On the left flank of a reception robot a side panel, a light board, a loudspeaker and the edges of two body shells need one support from the frame, which must take a 30 N push on the panel. With x to the rear, y to the right and z up from the floor under the robot's centre, two posts offer M4 threads at y -60, z 240 and 450 on outer faces at x ±102, where the 2 mm plates that brace them reach out to y -70 between z 280 and 410; the panel's bosses end at y -153 (x ±76, z 250 and 440), the chest's at x -104 (y -134, z 275 and 420), and the back takes M4 screws at x 104 (y -134, z 245 and 345). The 64 x 84 light board is centred at x -20, z 414 with two plugs on its back, the loudspeaker's screws are 76 apart at z 490, and the chest's screws are driven from the rear; 1,500 a year, indoors.

All the fixing faces lie on three sides of a box, so a U in 2 mm 5052 aluminium reaches them with two bends. The legs stand 204.2 mm apart inside and slip over the posts with 0.1 mm each side.

A 30 N push in the middle of the 208 mm web makes 1.6 N m. Leaving out the tongue above, about 86 mm of height is left beside the openings, so the stress is 27 MPa (1,560/57).

- Each leg is cut back to two ears, 28 mm high, at the post screws, which leaves the brace plates free.
- A tongue above the web carries the loudspeaker and has a 54 x 20 slot for the sound.
- The rear leg has 12 mm holes in line with the chest's screws, so a driver passes straight through.
- Clinch nuts take the back's screws and the loudspeaker's. Clinched standoffs carry the board, and a window behind it frees its plugs.

The model, in CadQuery:

```python
"""Left side bracket."""

import cadquery as cq

CLEAR = {2.9: 3.4, 3: 3.4, 3.5: 4, 4: 4.5, 6: 6.6}
CLINCH = {3: 4.2, 4: 5.4}  # holes for self-clinching nuts and standoffs
SHEET = 2
PANEL_BOSSES = [(x, z) for z in (250, 440) for x in (-76, 76)]
SHELL_SCREW_Y, BACK_SCREW_Z, CHEST_SCREW_Z = 134, (245, 345), (275, 420)
POST_X = 102
POST_Y = 60
BRACKET_EAR_Z = (240, 450)
BRACKET_X, BRACKET_Y, BRACKET_LOW, BRACKET_HIGH = POST_X + SHEET + 0.1, 153, 226, 464
SPEAKER_Z = 490
SPEAKER_PITCH = 76
POD_BOARD, POD_BOARD_AT = (64, 84), (-20, 414)
BOARD_INSET = 4.5


def corners(size, centre=(0, 0)):
    """The four fixing holes of a board."""
    return [(centre[0] + i * (size[0] / 2 - BOARD_INSET), centre[1] + j * (size[1] / 2 - BOARD_INSET)) for i in (-1, 1) for j in (-1, 1)]


def across(y):
    """The workplane at y that looks along -y: its x is x and its y is z."""
    return cq.Workplane("XZ", origin=(0, y, 0))


def rounded(width, height, radius, centre):
    """A rectangle with rounded corners."""
    return cq.Sketch().rect(width, height).vertices().fillet(radius).moved(cq.Location((centre[0], centre[1], 0)))


def channel(width, depth, height, t):
    """A U bent at a radius of one thickness: its back on the x axis, its legs toward +y."""
    outer = cq.Workplane("XY").box(width, depth, height, centered=(True, False, False)).edges("|Z and <Y").fillet(2 * t)
    inner = (
        cq.Workplane("XY", origin=(0, t, 0))
        .box(width - 2 * t, depth, height, centered=(True, False, False))
        .edges("|Z and <Y")
        .fillet(t)
    )
    return outer.cut(inner)


def make_left_side_bracket():
    mid, height = (BRACKET_LOW + BRACKET_HIGH) / 2, BRACKET_HIGH - BRACKET_LOW
    bracket = channel(2 * BRACKET_X, BRACKET_Y - POST_Y + 10, height, SHEET).translate((0, -BRACKET_Y, BRACKET_LOW))
    bracket = bracket.union(
        across(-BRACKET_Y).placeSketch(rounded(SPEAKER_PITCH + 18, 76, 8, (0, SPEAKER_Z - 20))).extrude(-SHEET)
    )

    back_holes = corners(POD_BOARD, POD_BOARD_AT) + [(s * SPEAKER_PITCH / 2, SPEAKER_Z) for s in (-1, 1)]
    bracket = (
        bracket.cut(across(-BRACKET_Y).pushPoints([(0, SPEAKER_Z)]).slot2D(54, 20).extrude(-SHEET))
        .cut(across(-BRACKET_Y).placeSketch(rounded(130, 90, 15, (0, 305))).extrude(-SHEET))
        .cut(across(-BRACKET_Y).pushPoints(PANEL_BOSSES).circle(CLEAR[3.5] / 2).extrude(-SHEET))
        .cut(across(-BRACKET_Y).pushPoints(back_holes).circle(CLINCH[3] / 2).extrude(-SHEET))
        .cut(across(-BRACKET_Y).placeSketch(rounded(30, 62, 8, POD_BOARD_AT)).extrude(-SHEET))
    )

    ears = [(-POST_Y, z) for z in BRACKET_EAR_Z]
    chest_screws = [(-SHELL_SCREW_Y, z) for z in CHEST_SCREW_Z]
    back_screws = [(-SHELL_SCREW_Y, z) for z in BACK_SCREW_Z]
    bracket = (
        bracket.cut(
            cq.Workplane("YZ").placeSketch(rounded(90, height - 56, 12, (-POST_Y, mid))).extrude(BRACKET_X, both=True)
        )
        .cut(cq.Workplane("YZ").pushPoints(ears).circle(CLEAR[4] / 2).extrude(BRACKET_X, both=True))
        .cut(cq.Workplane("YZ").pushPoints(chest_screws).circle(CLEAR[3.5] / 2).extrude(BRACKET_X, both=True))
        .cut(cq.Workplane("YZ").pushPoints(chest_screws).circle(6).extrude(BRACKET_X))  # lets a driver reach the chest's screws
        .cut(cq.Workplane("YZ").pushPoints(back_screws).circle(CLINCH[4] / 2).extrude(BRACKET_X))
    )
    return bracket


result = make_left_side_bracket()
```
